- Job: close the top and underside of a hollow wall band from the backing outward, leaving a slit for a moving trolley.
- Datum: backing face (depth 0) and the band's outer edge (height 0, positive inward).
- The backing board begins at height 30 and takes 3.5 mm wood screws.
- The trolley's plate passes through the slit, its rear face at depth 58. Don't touch it; leave a gap under 3 mm.
- Inside, moving parts come down to height 13. At heights 27 to 33 one comes within 4 mm of the backing, and at 49 to 66 another within 3 mm.
- Four guards in line close a 4,000 mm edge; the same piece serves both edges.
- No working load beyond a cleaner's hand. Dry, indoors, out of sight.
- 1,600 a year.

The board stops 30 mm short of the band's edge, so the guard has to bridge that gap before it finds wood. Its leg is 48 mm high: 18 mm lies on the board, with three screws at height 41.

From the leg's foot a floor runs out to depth 56, 2 mm short of the trolley's plate. A 10 mm lip turned inward stiffens this free edge and stays 3 mm below the lowest moving part.

I use 1.2 mm aluminium 5052, cut by laser and folded. Where a moving part comes within 4 mm of the backing, the leg leaves 2.8 mm, and it ends 1 mm short of the part that begins at height 49. The lip is folded first. Indoors and hidden, the sheet needs no coating. At 1,000 mm long, four identical pieces fill each edge.

The part in FreeCAD (millimetres):

```python
"""Slot guard. Its origin is on the backing, level with the band's edge."""

import FreeCAD as App
import Part
from FreeCAD import Vector

GUARD_L, GUARD_T, GUARD_D, GUARD_LEG, GUARD_LIP = 1000, 1.2, 56, 48, 10
GUARD_HOLES = [(x, 41) for x in (-440, 0, 440)]
CLEAR = {2.9: 3.2, 3: 3.4, 3.5: 4, 4: 4.5, 4.2: 5.2, 4.8: 5.2, 5: 5.5, 6: 6.6, 8: 9}    # clearance holes


def edges_along_x(shape, spots):
    """Edges parallel to X that pass through the given (y, z) spots."""
    return [e for e in shape.Edges
            if e.BoundBox.XLength > GUARD_L / 2
            and any(abs(e.CenterOfMass.y - y) < 0.01 and abs(e.CenterOfMass.z - z) < 0.01 for y, z in spots)]


section = [
    (GUARD_LIP, GUARD_D), (0, GUARD_D), (0, 0), (GUARD_LEG, 0),
    (GUARD_LEG, GUARD_T), (GUARD_T, GUARD_T), (GUARD_T, GUARD_D - GUARD_T), (GUARD_LIP, GUARD_D - GUARD_T),
]
points = [Vector(-GUARD_L / 2, y, z) for y, z in section]
guard = Part.Face(Part.makePolygon(points + points[:1])).extrude(Vector(GUARD_L, 0, 0))

# Inner radius of GUARD_T at each corner
outer = [(0, 0), (0, GUARD_D)]
inner = [(GUARD_T, GUARD_T), (GUARD_T, GUARD_D - GUARD_T)]
guard = guard.makeFillet(2 * GUARD_T, edges_along_x(guard, outer))
guard = guard.makeFillet(GUARD_T, edges_along_x(guard, inner))

for x, y in GUARD_HOLES:
    guard = guard.cut(Part.makeCylinder(CLEAR[3.5] / 2, GUARD_T + 2, Vector(x, y, -1)))

result = guard
Part.show(result)
```
